One pin carries the main hinge of a hand stapler. Four nested steel channels hang on it, all with 6.2 mm holes. Measured across the outside, from the middle plane outward:

- lid, 13.0 mm, walls 0.8 mm
- magazine, 15.3 mm, walls 1 mm
- fixed bracket, 20.8 mm, walls 2 mm, pressed 0.65 mm inward around the pin
- driver arm, 24.2 mm, walls 1.5 mm

The arm swings by some 80° in all, the lid and magazine less. At full press the arm pushes 1.7 kN into the bracket, shared by both sides. The pin is greased.

It goes in from one side, once all four channels are in place, and must not work out in 50,000 strokes. Nothing may pinch the arm's walls. We build 100,000 staplers a year with one such pin each.

The load passes from each arm wall to the bracket wall next to it, with 2.6 mm between their centres. A 6 mm pin has a modulus of 21.2 mm³, so it sees 850 × 2.6 / 21.2 = 104 MPa. That is mild work for cold-heading steel C10C, and 6 mm leaves 0.2 mm of play in the holes.

A head, 9 mm across and 2 mm thick, stops it on one side. On the other, an E-clip snaps into a groove 5 mm in diameter and 0.75 mm wide. The groove starts 24.6 mm from the head, so the 24.2 mm arm keeps 0.4 mm of end play and is never pinched. A clip needs no riveting blow on a finished hinge.

The pin is 27.6 mm long under the head, with a 0.5 mm chamfer to find its way through eight walls. It is cold headed, the groove is rolled, and zinc protects it.

The model, in FreeCAD:

```python
"""Rear pin."""

import FreeCAD as App
import Part
from FreeCAD import Vector

PIN_D = 6
PIN_HEAD, CLIP_GROOVE, CLIP_T = (9, 2), 5, 0.7  # groove for an E-clip DIN 6799 5
ARM_HALF = 12.1


def pin_groove(half):
    return 2 * half + 0.4, 2 * half + 0.45 + CLIP_T


def pin_profile(half, grooved=True):
    """A headed pin through a channel of that half width; its head bears at z = 0."""
    r, (first, second), (d, high) = PIN_D / 2, pin_groove(half), PIN_HEAD
    end = first + 3
    slot = [(r, first), (CLIP_GROOVE / 2, first), (CLIP_GROOVE / 2, second), (r, second)]
    return [(0, -high), (d / 2 - 0.4, -high), (d / 2, 0.4 - high), (d / 2, 0), (r, 0), *(slot if grooved else []), (r, end - 0.5), (r - 0.5, end), (0, end)]


profile = [Vector(x, 0, z) for x, z in pin_profile(ARM_HALF)]

face = Part.Face(Part.makePolygon(profile + profile[:1]))
result = face.revolve(Vector(0, 0, 0), Vector(0, 0, 1), 360)
Part.show(result)
```
